Dirt bin of a robot vacuum, drawn out rearward by hand. x from the middle, y forward from the machine's centre, z down from its top.

- Bay: x ±107, behind y −77, widening behind −102; z 8.5 to 61.5. Rear flush at radius 169 at z 61.5, leaning in 2.5° toward the top. A finger notch, x ±44 behind y −147, opens upward; a channel 2.4 wide at x 0 can steer.
- Hangs on T-rails at x ±64, y −79 to −145: neck 8, head 16 wide, about z 11 to 13.7, nose to 16.9.
- Dirt enters at x −85 to 93, z 20 to 40; hold 0.2 litres below that.
- Floor plate at z 59.5; 2.9 mm screws at (±100.6, −122), (±50.6, −148.5).
- Fan: x ±33, behind y −116, below z 11.9 (14.4 behind y −147), sealed from dirt; exhaust panel 71 wide, z 18 to 61.5.
- Spring leaves: contacts (±27, −131); catches (±85, −127), 7 N each.
- Full: 0.9 kg. Yearly: 50,000.

The shape is a box open toward its floor plate, injection moulded in ABS with mostly 2 mm walls. One slide in the mould forms the front mouth and both rail slots.

The mouth's lower edge is at z 40, which leaves a dam of 19.5 mm above the plate. Over about 118 cm² that holds 0.23 litres. A U-shaped wall at x ±40.5 shuts the fan's room off from the dirt and ends on the plate.

The slots give the rails 0.8 mm a side, so two rails can't fight each other. A 2 mm keel in the 2.4 mm channel does the steering. The finger pocket lies nearly level with the rails, so a pull doesn't tip the bin.

Under each catch leaf is a V groove 0.9 mm deep with 20° flanks, which lets go at a firm pull. Ramps at the front edge lift all four leaves on, and shallow recesses take the contact pads.

The part in CadQuery (millimetres):

```python
"""Bin body."""

import math
import cadquery as cq

WALL = 2
DRAFT = 1
RIB_DRAFT = 0.6
SHUT_OFF = 3.2  # lean of a window's edges, where the mould's halves meet
CORNER, THIN_CORNER, RIB_ROOT = WALL / 2, 0.8, WALL / 4  # radii of inside corners: between walls, between thin walls, and at the foot of a rib
LARGE_PILOT = 2.3
LARGE_BOSS = 6
UNDER_Z = 78
RIM_R = 169
SEAM_Z = 61.5
TAPER = 2.5  # of the side wall
TOP_EDGE = 6
PAD_SIZE = (25, 16)
PAD_T = 0.5
PAD_TABS = 11.6
BIN_X, BIN_FRONT, BIN_SHOULDER, BIN_CORNER, BIN_Z = 106.5, -77.5, -102, (124, -116), 9
BIN_GAP = 0.5
GRIP_X, GRIP_Y, GRIP_DEEP = 44, -147, 12
GUIDE_X, GUIDE_KNEE, GUIDE_TIP = 64, -133, -145  # two T-rails of the top shell, on which the bin hangs
GUIDE_NECK, GUIDE_HEAD, GUIDE_T, GUIDE_RISE, GUIDE_PLAY, GUIDE_ASIDE = 8, 16, 2.5, 3.2, 0.2, 0.8
GUIDE_TOP = BIN_Z + WALL + GUIDE_PLAY + GUIDE_T
KEEL, KEEL_Z = 2, 5.5  # steers the bin on its middle line, so that it can't cock
BIN_SCREWS = [(100.6, -122), (50.6, -148.5)]
MOUTH, DAM_Z = (-85, 93, 20.5), 40
PLATE_Z = 59.5
PLATE_FRONT_X = 98
FAN_ROOM_X, FAN_ROOM_Y = 39.5, -113
VENT_X = 35.5
VENT_Z = 18
CONTACT_AT = (27, -131)
DETENT_AT = (85, -127)
DETENT_DEEP, DETENT_FLANK, LEAF_RAMP = 0.9, 20, (8, 2.4)


def tan(degrees):
    return math.tan(math.radians(degrees))


def pair(*points):
    """Each point, and its twin on the other side."""
    return [(side * p[0], *p[1:]) for p in points for side in (1, -1)]


def outline(corners, z=0):
    """A wire through corners (x, y) or (x, y, radius)."""
    points, marks = [cq.Vector(c[0], c[1], z) for c in corners], []
    for k, (corner, here) in enumerate(zip(corners, points)):
        back, on = (points[k - 1] - here).normalized(), (points[(k + 1) % len(points)] - here).normalized()
        radius = corner[2] if len(corner) > 2 else 0
        if radius:
            half = math.acos(max(-1, back.dot(on))) / 2
            crown = here + (back + on).normalized() * (radius / math.sin(half) - radius)
            reach = radius / math.tan(half)
            marks.append((here + back * reach, crown, here + on * reach))
        else:
            marks.append((here, None, here))
    edges = []
    for (start, crown, end), following in zip(marks, marks[1:] + marks[:1]):
        if crown is not None:
            edges.append(cq.Edge.makeThreePointArc(start, crown, end))
        if (following[0] - end).Length > 1e-6:
            edges.append(cq.Edge.makeLine(end, following[0]))
    return cq.Wire.assembleEdges(edges)


def symmetric(*half):
    return [*half, *[(-c[0], *c[1:]) for c in reversed(half)]]


def rect(x0, x1, y0, y1, radius=0):
    return [(x0, y0, radius), (x1, y0, radius), (x1, y1, radius), (x0, y1, radius)]


def centred(wide, long):
    return rect(-wide / 2, wide / 2, -long / 2, long / 2)


def grown(corners, by):
    """The corners of an outline whose sides have all moved outward."""
    points, moved = [cq.Vector(c[0], c[1], 0) for c in corners], []
    turn = math.copysign(1, sum(a.cross(b).z for a, b in zip(points, points[1:] + points[:1])))
    for k, (corner, here) in enumerate(zip(corners, points)):
        back, on = (here - points[k - 1]).normalized(), (points[(k + 1) % len(points)] - here).normalized()
        a, b = [cq.Vector(way.y, -way.x, 0) * turn for way in (back, on)]
        place = here + (a + b) * (by / (1 + a.dot(b)))
        radius = corner[2] + by if len(corner) > 2 and corner[2] else 0
        moved.append((place.x, place.y, radius))
    return moved


def tapered(corners, z0, z1, draft=DRAFT):
    """The outline at z0, drawn to z1 and narrowing on the way."""
    end = grown(corners, -abs(z1 - z0) * tan(draft))
    return cq.Workplane(obj=cq.Solid.makeLoft([outline(corners, z0), outline(end, z1)], True))


def spread(body, places):
    """A copy of the body at each place."""
    shape = body.val()
    return cq.Workplane("XY").pushPoints(places).eachpoint(lambda at: shape.moved(at))


def discs(diameter, places, z0, z1, draft=DRAFT):
    """Round pins, narrowing from z0 to z1."""
    wide, height = diameter / 2, abs(z1 - z0)
    narrow = wide - height * tan(draft)
    low, high = (wide, narrow) if z1 > z0 else (narrow, wide)
    cone = cq.Solid.makeCone(low, high, height, cq.Vector(0, 0, min(z0, z1)), cq.Vector(0, 0, 1))
    return spread(cq.Workplane(obj=cone), places)


def sharp_edges(solid, hollow=True):
    """Where two faces meet at an angle: the inside corners, or the outside ones."""
    chosen = []
    for edge in solid.Edges():
        faces = edge.ancestors(solid, "Face").Faces()
        if len(faces) != 2:
            continue
        middle = edge.positionAt(0.5)
        one, other = [face.normalAt(middle) for face in faces]
        if one.cross(other).Length > 0.4 and solid.isInside(middle + (one - other) * 0.01) == hollow:
            chosen.append(edge)
    return chosen


def wall_corners(solid, area, length):
    """The inside corners, longer than length, in which two walls of more than that area meet."""
    return [edge for edge in sharp_edges(solid) if edge.Length() > length
            and all(face.Area() > area for face in edge.ancestors(solid, "Face").Faces())]


def is_level(edge, z):
    return all(abs(edge.positionAt(at).z - z) < 0.01 for at in (0, 0.5, 1))


def within(edge, y, z):
    """Whether it lies wholly between these bounds."""
    b = edge.BoundingBox()
    return y[0] < b.ymin and b.ymax < y[1] and z[0] < b.zmin and b.zmax < z[1]


def eased(body, mouth, radius=CORNER):
    """With its outside corners rounded, but for those of its end at z = mouth."""
    solid = body.solids().val()
    edges = [edge for edge in sharp_edges(solid, hollow=False) if not is_level(edge, mouth)]
    return cq.Workplane(obj=solid.fillet(radius, edges))


def across(points, wide):
    """An outline in (y, z), drawn along x to both sides of the middle."""
    return cq.Workplane("YZ", origin=(-wide / 2, 0, 0)).polyline(points).close().extrude(wide)


def wall_radius(z):
    return RIM_R - (SEAM_Z - z) * tan(TAPER)


def side_wall(depth=0):
    """All within the top face and the side wall, so deep under them."""
    edge = TOP_EDGE - depth
    corner = [(wall_radius(depth) - depth, depth, edge)]
    if depth >= WALL:  # inside, the round edge is a plain chamfer
        corner = [(wall_radius(depth) - depth - 0.7 * edge, depth), (wall_radius(depth + 0.7 * edge) - depth, depth + 0.7 * edge)]
    section = outline([(0, depth), *corner, (wall_radius(UNDER_Z) - depth, UNDER_Z), (0, UNDER_Z)])
    section = section.rotate(cq.Vector(0, 0, 0), cq.Vector(1, 0, 0), 90)
    return cq.Workplane(obj=cq.Solid.revolve(section, [], 360, cq.Vector(0, 0, 0), cq.Vector(0, 0, 1)))


def bay(gap=0):
    """The bin's plan, run out past the rim."""
    slope = (BIN_CORNER[1] - BIN_SHOULDER) / (BIN_CORNER[0] - BIN_X)
    far = (BIN_CORNER[0] + 20, BIN_CORNER[1] + 20 * slope)
    return grown(symmetric((BIN_X, BIN_FRONT), (BIN_X, BIN_SHOULDER), far, (far[0], -190)), gap)


def flanks(plan, z, radius):
    """The bin's flanks, with their round edges next to the top shell."""
    return (
        tapered(plan, SEAM_Z, z, RIB_DRAFT)
        .edges("<Z")
        .filter(lambda e: -135 < e.Center().y < BIN_FRONT - 5)
        .fillet(radius)
    )


def grip_outline(by=0):
    return rect(-GRIP_X - by, GRIP_X + by, -180, GRIP_Y + by, 3 + by)


def hanger_z(y):
    """The face of the bin's slots that bears on the guides. Its draft takes up the play as the bin goes home."""
    return BIN_Z + WALL - (y - GUIDE_KNEE) * tan(RIB_DRAFT)


def guide_plan(wide, nose, tip, front, draft=0):
    """Pointed toward the rear."""
    return symmetric((wide / 2 + (front - GUIDE_KNEE) * tan(draft), front), (wide / 2, GUIDE_KNEE), (nose / 2, tip))


def vent_opening(gap=0):
    """The room of the exhaust panel."""
    return (
        cq.Workplane("XZ", origin=(0, -158, 0))
        .polyline(symmetric((VENT_X + gap, SEAM_Z + 2), (VENT_X - 0.8 + gap, VENT_Z - gap)))
        .close()
        .extrude(17)
        .edges("|Y")
        .edges("<Z")
        .fillet(23)
    )


def plate_seat():
    return tapered(rect(-PLATE_FRONT_X - 0.4, PLATE_FRONT_X + 0.4, BIN_FRONT - 5, BIN_FRONT + 2), SEAM_Z + 1, PLATE_Z, SHUT_OFF)


def mouth_opening():
    """The mouth toward the rollers, high in the front wall so that this is a dam."""
    x0, x1, z0 = MOUTH
    return (
        cq.Workplane("XZ", origin=(0, BIN_FRONT + 10, 0))
        .center((x0 + x1) / 2, (z0 + DAM_Z) / 2)
        .rect(x1 - x0, DAM_Z - z0)
        .extrude(10 + WALL + 0.6)
        .edges("|Y")
        .fillet(2)
    )


def guide_slot():
    """The room of a guide's head."""
    front, tip, roof = BIN_FRONT + 10, GUIDE_TIP - 0.6, GUIDE_TOP + GUIDE_RISE + 0.7
    side_view = [(tip, hanger_z(tip)), (front, hanger_z(front)), (front, roof + (front - tip) * tan(RIB_DRAFT)), (tip, roof)]
    return (
        across(side_view, 40)
        .intersect(tapered(guide_plan(GUIDE_HEAD + 2 * GUIDE_ASIDE, 6, tip - 0.1, front + 1, RIB_DRAFT), 0, 30, 0))
        .edges()
        .filter(lambda e: abs(e.tangentAt(0.5).y) > 0.5)
        .fillet(THIN_CORNER)
        .solids()
    )


# In use its roof is uppermost, and the plate is its floor: 0.23 litres lie under the dam, 0.35 when heaped toward the rear
bosses, floor = pair(*BIN_SCREWS), BIN_Z + WALL
guides = pair((GUIDE_X, 0))
room = flanks(bay(-WALL), floor, 1.8).intersect(side_wall(WALL))
(ramp, rise), tracks = LEAF_RAMP, [(x, 0) for x, _ in pair(CONTACT_AT, DETENT_AT)]
wedge = [(BIN_FRONT, BIN_Z - 1), (BIN_FRONT, BIN_Z + rise), (BIN_FRONT - ramp, BIN_Z), (BIN_FRONT - ramp, BIN_Z - 1)]

tunnel = guide_plan(GUIDE_HEAD + 2 * GUIDE_ASIDE + 4, 8.6, GUIDE_TIP - 2.6, BIN_FRONT - 1.5, RIB_DRAFT)
panel_back = tapered(centred(24, 2), floor - 1, VENT_Z + 3)  # backs the exhaust panel
inner = (
    tapered(symmetric((FAN_ROOM_X + 2.3, FAN_ROOM_Y, 4.3), (FAN_ROOM_X + 2.3, -172)), floor - 1, PLATE_Z, RIB_DRAFT)
    .cut(tapered(symmetric((FAN_ROOM_X + 1, FAN_ROOM_Y - 1.8, 3), (FAN_ROOM_X + 1, -175)), PLATE_Z, floor - 1, RIB_DRAFT))
    .union(discs(8.8, bosses, floor - 1, PLATE_Z - 8, RIB_DRAFT))
    .union(discs(LARGE_BOSS + 0.2, bosses, PLATE_Z - 8, PLATE_Z))
    .union(tapered(grip_outline(-BIN_GAP), floor - 1, GRIP_DEEP + WALL))
    .union(panel_back.translate((0, -wall_radius(VENT_Z - 2) + WALL + 3.1, 0)))
    .union(spread(tapered(tunnel, floor - 1, MOUTH[2] - 0.4), guides))
    .union(spread(tapered(centred(15, 8), floor - 1, floor + DETENT_DEEP, 30), pair(DETENT_AT)))
    .union(spread(across([(y - 1, z + WALL) for y, z in wedge], 15), tracks))
    .intersect(side_wall(1))
)

# fingers hook in here, level with the guides
grip_room = tapered(grip_outline(-BIN_GAP - WALL), 0, GRIP_DEEP).intersect(
    discs(2 * (wall_radius(BIN_Z) - WALL), [(0, 0)], 0, GRIP_DEEP)
)
body = (
    flanks(bay(), BIN_Z, 3.5)
    .intersect(side_wall())
    .union(tapered(grip_outline(-BIN_GAP), BIN_Z, 0).intersect(side_wall()))
    .cut(eased(room, SEAM_Z))
    .union(inner)
    .cut(eased(grip_room, 0))
    .cut(tapered(grip_outline(-BIN_GAP - WALL + 0.1), 0, 3.5))
    .cut(plate_seat())
    .cut(vent_opening(0.15))
    .cut(mouth_opening())
    .cut(spread(guide_slot(), guides))
    .cut(discs(5.6, bosses, BIN_Z, PLATE_Z - 9.6, RIB_DRAFT))
    .cut(discs(LARGE_PILOT, bosses, PLATE_Z, PLATE_Z - 10, RIB_DRAFT))  # narrow from the plate on so that their pins draw
)
roots = [e for e in wall_corners(body.solids().val(), 140, 10) if e.positionAt(0.5).y < BIN_SHOULDER - 1 and not e.IsClosed()]
body = body.newObject(roots).fillet(RIB_ROOT)
corners = sharp_edges(body.solids().val())
ramps = [e for e in corners if within(e, (BIN_FRONT - 3, BIN_FRONT - WALL), (floor + 1, floor + rise + 1))]
body = body.newObject([e for e in corners if is_level(e, floor) and e.IsClosed()] + ramps).fillet(RIB_ROOT)

# on its roof: the keel, the slits for the guides' necks, ramps that lead the leaves on, their grooves and pads
keel = symmetric((KEEL / 2 - 0.4, BIN_FRONT - 1), (KEEL / 2, BIN_FRONT - 5), (KEEL / 2, GRIP_Y - 1))
slit = guide_plan(GUIDE_NECK + 2 * GUIDE_ASIDE, 3.4, GUIDE_TIP + 2, BIN_FRONT + 1)
half_groove = DETENT_DEEP / tan(DETENT_FLANK)
groove = across([(0, BIN_Z + DETENT_DEEP), (half_groove, BIN_Z), (-half_groove, BIN_Z)], 11)
pads = (
    cq.Workplane("XY", origin=(0, 0, BIN_Z))
    .pushPoints(pair(CONTACT_AT))
    .rect(PAD_SIZE[1] + 0.4, PAD_SIZE[0] + 3.2)
    .extrude(PAD_T)
)
# where the tabs and blades of the contact pads pass through the wall
pad_slots = (
    cq.Workplane("XY", origin=(0, 0, BIN_Z))
    .pushPoints([(x, y + side * (PAD_SIZE[0] / 2 + 0.8)) for x, y in pair(CONTACT_AT) for side in (1, -1)])
    .rect(PAD_TABS + 0.8, 1.3)
    .extrude(WALL)
)
body = (
    body.union(tapered(keel, BIN_Z, KEEL_Z, RIB_DRAFT))
    .cut(spread(tapered(slit, BIN_Z, floor + 1), guides))
    .cut(spread(across(wedge, 11), tracks))
    .cut(spread(groove, pair((DETENT_AT[0], DETENT_AT[1] + 0.45))))
    .cut(pads)
    .cut(pad_slots)
)

result = body
```
